Transformer coils try to move endwise in a short circuit. Eight supports hold each coil, four at each end, between the coil and a steel clamp. Positions are from the leg's axis (x) and the core's middle plane (y).

- Each support is centred at x = 65, y = 112 mm.
- The gap from coil to clamp is 40 mm. A rubber pad on the clamp fills 5 mm of it when squeezed.
- The clamp's flange is 5 mm thick and spans y = 67 to 147. Flange and pad have a 6 mm hole at the centre, for locating the support.
- The support must press on every layer. Here the innermost ends at y = 87, and the outermost starts at y = 143.
- A live lead's edge passes at x = 51.
- Load: 900 N steady; the fault's thrust is 3.2 kN a coil.
- Hot, dry air; must insulate. 14,400 a year.

I saw the block from GPO-3 laminate, which insulates and stays stiff when hot. The pad takes 5 mm of the gap, so the block is 35 mm high.

A length of 70 mm covers y = 77 to 147. It reaches both the innermost and the outermost layer and ends flush with the flange. At 20 mm wide it stays 4 mm from the lead.

Air ducts lie under part of the block's face, so I count only half of it. Even if the steady load and a quarter of the thrust add up, the pressure is (900 + 800) / (70 × 20 / 2) = 2.4 MPa.

One drilled hole, 5 mm wide and 13 mm deep, takes half of a 24 mm spring pin. The other half passes through pad and flange, so the block can't walk sideways. The hole is blind, which keeps the steel pin more than 20 mm from the coil.

CAD program (OpenSCAD, mm):

```openscad
// Coil block. Bears on every layer of both windings. Origin: the mouth of its pin's hole; z points to the coil, and x runs along the brief's y.

$fn = 96;

WINDOW_H = 430;
CLAMP_H = 90;
CLAMP_SETBACK = 25;
CLAMP_SPAN = WINDOW_H + 2 * CLAMP_SETBACK + CLAMP_H;
WINDING_H = 380;
MARGIN = 10;  // the aramid layer insulation stands so far beyond the conductor at each end
BLOCK_L = 70;
BLOCK_T = 20;
BLOCK_PAD_T = 6;
BLOCK_PAD_SQUEEZE = 1;
PIN_D = 5;
PIN_DEPTH = 13;
DRILL_POINT = 1.5;
COIL_H = WINDING_H + 2 * MARGIN;
COIL_GAP = (CLAMP_SPAN - CLAMP_H - COIL_H) / 2;  // from a coil's end to the clamp
BLOCK_H = COIL_GAP - BLOCK_PAD_T + BLOCK_PAD_SQUEEZE;
eps = 0.01;

// Blind hole with a drill point, from its mouth at z = 0 upwards
module pin_hole() {
    rotate_extrude()
        polygon([
            [0, -eps],
            [PIN_D / 2, -eps],
            [PIN_D / 2, PIN_DEPTH],
            [0, PIN_DEPTH + DRILL_POINT]
        ]);
}

difference() {
    translate([-BLOCK_L / 2, -BLOCK_T / 2, 0])
        cube([BLOCK_L, BLOCK_T, BLOCK_H]);
    pin_hole();
}
```
